This is the scriber's exchangeable cutter: it holds the diamond wheel and keeps it in line with the stroke. Users replace holder and wheel together, with one 2 mm hex key.

Origin: shaft axis, top face; x across the cut, y along it, z up.
- Shaft: a shoulder on the top face and a 2.96 mm spigot, 7 mm long, with a flat at y 1.0 from z −1.5 to −4.5. The key comes from +y.
- Two PTFE-sleeved rods along y, 5.03 mm apart, guide the holder between z −5 and −12. Total play: 0.03 mm, set at each end by turning an eccentric collar on one rod.
- Wheel: 4 mm across, 0.65 mm thick, on a loose 0.78 x 4 mm carbide pin. Its lowest point is z −26.
- The lower end passes through a 6.5 mm gap between rules.

The wheel starts up to 0.4 mm below the sheet's top, and the holder must clear the sheet. Loads: 50 N up at the wheel, 133 N sideways from a rod. Glass dust, isopropanol. 200 a year.

The flats set the line, so they are ground to 5.00 mm. The collars set the 0.03 mm of play between the sleeves, and the ground size lets each new holder keep it. The flats are 13 mm long in the stroke's direction; the holder can turn by only 0.03 / 13, or 0.13°.

It is milled from C45 and blackened. The steel stays unhardened because a punch must close both mouths of the axle hole over the dry pin. The lips narrow the 0.8 mm hole to 0.6 mm and nothing stands proud. The pin presses on its holes with 50 / (0.78 x 3.3) = 19 MPa.

The slit is 0.7 mm wide, 0.05 mm more than the wheel, and 3.8 mm deep, which leaves 0.5 mm above the rim. The body ends at z −25.3, so 0.7 mm of wheel shows. Set 0.4 mm deep, the nose still clears the sheet by 0.3 mm. Both lower corners are cut back 4.5 mm.

A 3 mm socket, 9 mm deep, lets the spigot seat on its shoulder. An M2.5 thread at z −3 takes the screw that bears on the shaft's flat.

The part in build123d (millimetres):

```python
"""Cutter holder. As staked over the axle."""

from build123d import *

CUTTER_L, HOLDER_W, HOLDER_T, NOSE_TAPER = 26, 13, 5, 4.5
WHEEL_D = 4
WHEEL_OUT = 0.7
AXLE_D = 0.8
SLIT_W, SLIT_DEPTH = 0.7, 3.8
LIP_D = 0.6
LIP_T = 0.4
PUNCH_RING = (1.6, 1.2, 0.1)
SPIGOT_D = 3
SOCKET_L = 9
LOCK_D = 2.5
LOCK_DROP = 3
HOLDER_L, AXLE_DROP = CUTTER_L - WHEEL_OUT, CUTTER_L - WHEEL_D / 2
UP = (Align.CENTER, Align.CENTER, Align.MIN)


def ring(outside, bore, length):
    with BuildPart() as piece:
        Cylinder(outside / 2, length, align=UP)
        Hole(bore / 2)
    return piece.part


def holder_outline():
    with BuildSketch() as outline:
        Rectangle(HOLDER_W, HOLDER_L, align=(Align.CENTER, Align.MAX))
        chamfer(outline.vertices().group_by(Axis.Y)[0], NOSE_TAPER)
    return outline.sketch


def holder_blank():
    outline = holder_outline()
    with BuildPart() as holder:
        extrude(Plane.YZ * outline, HOLDER_T / 2, both=True)
        with Locations((0, 0, -HOLDER_L)):
            Box(SLIT_W, HOLDER_W, SLIT_DEPTH, align=UP, mode=Mode.SUBTRACT)
        with Locations(Plane((0, 0, -AXLE_DROP), z_dir=(1, 0, 0))):
            Hole(AXLE_D / 2)
        Hole(SPIGOT_D / 2, SOCKET_L)
        with Locations(Plane((0, HOLDER_W / 2, -LOCK_DROP), z_dir=(0, 1, 0))):
            Hole(LOCK_D / 2, HOLDER_W / 2)
    return holder.part


blank = holder_blank()
with BuildPart() as holder:
    add(blank)
    with Locations(*[Plane((side * HOLDER_T / 2, 0, -AXLE_DROP), z_dir=(-side, 0, 0)) for side in (-1, 1)]):
        add(ring(AXLE_D, LIP_D, LIP_T))
        add(ring(*PUNCH_RING), mode=Mode.SUBTRACT)

result = holder.part
```
